Each clockwise rotor of a quadcopter has two blades that fold for carrying and swing out when it spins. Design that blade.
- Datum: the blade's pivot axis, 9.2 mm from the rotor axis.
- Pivot pin: 4.4 mm diameter at the hub's floor, narrowing by 0.5° a side to 4.33 mm at the top plate, part of the hub.
- Space between the hub's floor and its top plate: 3.8 mm, of which a spring washer takes 0.3 mm.
- Rotation is clockwise seen from above.
- Two blades together lift 3 N at about 5,400 rpm, and 8.2 N at 9,000 rpm.
- Use as little power as possible in hover.
- The next rotor's axis is 228 mm away. Its disc runs 48 mm higher or lower, so a slight overlap in plan is allowed.
- Outdoors, −10 to 40 °C, in dust.
- Four per aircraft, 60,000 a year.

Hover power falls with disc size, so the blade uses the room it has: 105 mm from pivot to tip, for a disc of 228 mm. A twisted shape at 60,000 a year means injection moulding, in PA6-GF30 for stiffness.

The inner part moves more slowly through the air, so it gets more pitch and chord. Pitch falls from about 21° near the root to 8° near the tip. The chord is widest, about 28 mm, some 30 mm from the pivot. The leading edge faces clockwise rotation.

The root is a disc 8.6 mm across and 3.5 mm thick, which fills the gap left by the washer. Its bore narrows upward with the pin, from 4.53 to 4.47 mm, and turns freely on it with 0.13 mm of play. At 9,000 rpm a blade of about 3.5 g pulls 0.0035 × 0.055 × 942² = 170 N. Across the 14 mm² beside the bore that is 12 MPa.

The section is still 0.85 mm thick just inside both edges, which helps the plastic fill them. Thinner edges would cause less drag.

CAD program (CadQuery, mm):

```python
"""Clockwise blade."""

import math
import cadquery as cq

DRAFT = 1.0
PIVOT_D = 4.4
HUB_WIDTH = 8.4
BLADE_ROOT_T = 3.5
BLADE = ((2.8, 2.8, -2.8, 1.75, 1.75, 3, 0), (7, 3.7, -3.8, 1.8, 1.7, 3.1, 0), (11, 4.6, -6, 2.2, 0.8, 2.6, 0.2), (17, 6, -15, 2.4, -5.2, 2, 0.8), (24, 7.2, -19.3, 2.3, -8.2, 1.9, 1.1), (36, 7.7, -18, 2.1, -6.9, 1.8, 1.1),
         (55, 7.2, -15, 2.2, -3.9, 1.55, 0.8), (75, 6, -11.5, 2.3, -1.3, 1.3, 0.5), (92, 4.8, -8.6, 2.5, 0.4, 1.1, 0.3), (101, 3.4, -6.8, 2.6, 1.2, 1.05, 0.15), (105, -1.6, -5.4, 2.2, 1.75, 1, 0))
BLADE_EDGE, BLADE_TAIL = 0.85, (0.6, 0.3)  # thickness behind the round nose and before the wedge of the tail, and that wedge


def curve(points, t):
    """The point at t on the quadratic spline that the points control."""
    k = max(min(int(t), len(points) - 3), 0)
    f = t - k
    return [(a * (1 - f) ** 2 + b * (1 + 2 * f - 2 * f * f) + c * f * f) / 2 for a, b, c in zip(*points[k:k + 3])]


def clamped(rows):
    """Control rows whose spline starts in the first row and ends in the last."""
    return [[2 * a - b for a, b in zip(rows[0], rows[1])], *rows[1:-1], [2 * a - b for a, b in zip(rows[-1], rows[-2])]]


def faired(rows, steps=2):
    return [curve(clamped(rows), k / steps) for k in range((len(rows) - 2) * steps + 1)]


def blade_line(row, side):
    """Points from the leading to the trailing edge: on the upper face (side 1), the mean line (0) or the lower face (-1)."""
    x, lead, trail, lead_z, trail_z, thick, camber = row
    shares, trail = (0, 0.06, 0.18, 0.36, 0.58, 0.8, 1), trail + BLADE_TAIL[0]
    return [cq.Vector(x, lead + (trail - lead) * f, lead_z + (trail_z - lead_z) * f + 4 * camber * f * (1 - f) + side * (BLADE_EDGE + (thick - BLADE_EDGE) * math.sin(math.pi * f ** 0.7)) / 2) for f in shares]


def blade_section(row):
    upper, lower = blade_line(row, 1), blade_line(row, -1)[::-1]
    top = cq.Edge.makeSpline(upper, parameters=[0, 1, 2.4, 4.2, 6.2, 8.2, 10])
    bottom = cq.Edge.makeSpline(lower, parameters=[0, 1.8, 3.8, 5.8, 7.6, 9, 10])
    mean = blade_line(row, 0)
    tail = [mean[-1] + (mean[-1] - mean[-2]).normalized() * BLADE_TAIL[0] + cq.Vector(0, 0, side * BLADE_TAIL[1] / 2) for side in (1, -1)]
    corners = [upper[-1], *tail, lower[0]]
    wedge = [cq.Edge.makeLine(a, b) for a, b in zip(corners, corners[1:])]
    nose = cq.Edge.makeThreePointArc(lower[-1], mean[0] + cq.Vector(0, 0.45 * BLADE_EDGE, 0), upper[0])
    return cq.Wire.assembleEdges([top, *wedge, bottom, nose])


def make_ccw_blade():
    blade = cq.Workplane(obj=cq.Solid.makeLoft([blade_section(row) for row in faired(BLADE, 3)]))

    # the hub narrows from its middle toward both ends
    hub_r = (HUB_WIDTH + 0.2) / 2
    end_r = hub_r - BLADE_ROOT_T / 2 * math.tan(math.radians(DRAFT))
    hub = (
        cq.Workplane("XZ")
        .polyline([(0, 0), (end_r, 0), (hub_r, BLADE_ROOT_T / 2), (end_r, BLADE_ROOT_T), (0, BLADE_ROOT_T)])
        .close()
        .revolve(360, (0, 0, 0), (0, 1, 0))
    )
    pivot = cq.Workplane("XY", origin=(0, 0, -1)).circle((PIVOT_D + 0.15) / 2).extrude(BLADE_ROOT_T + 2, taper=0.5)
    return blade.union(hub).cut(pivot)


result = make_ccw_blade().mirror("XZ")
```
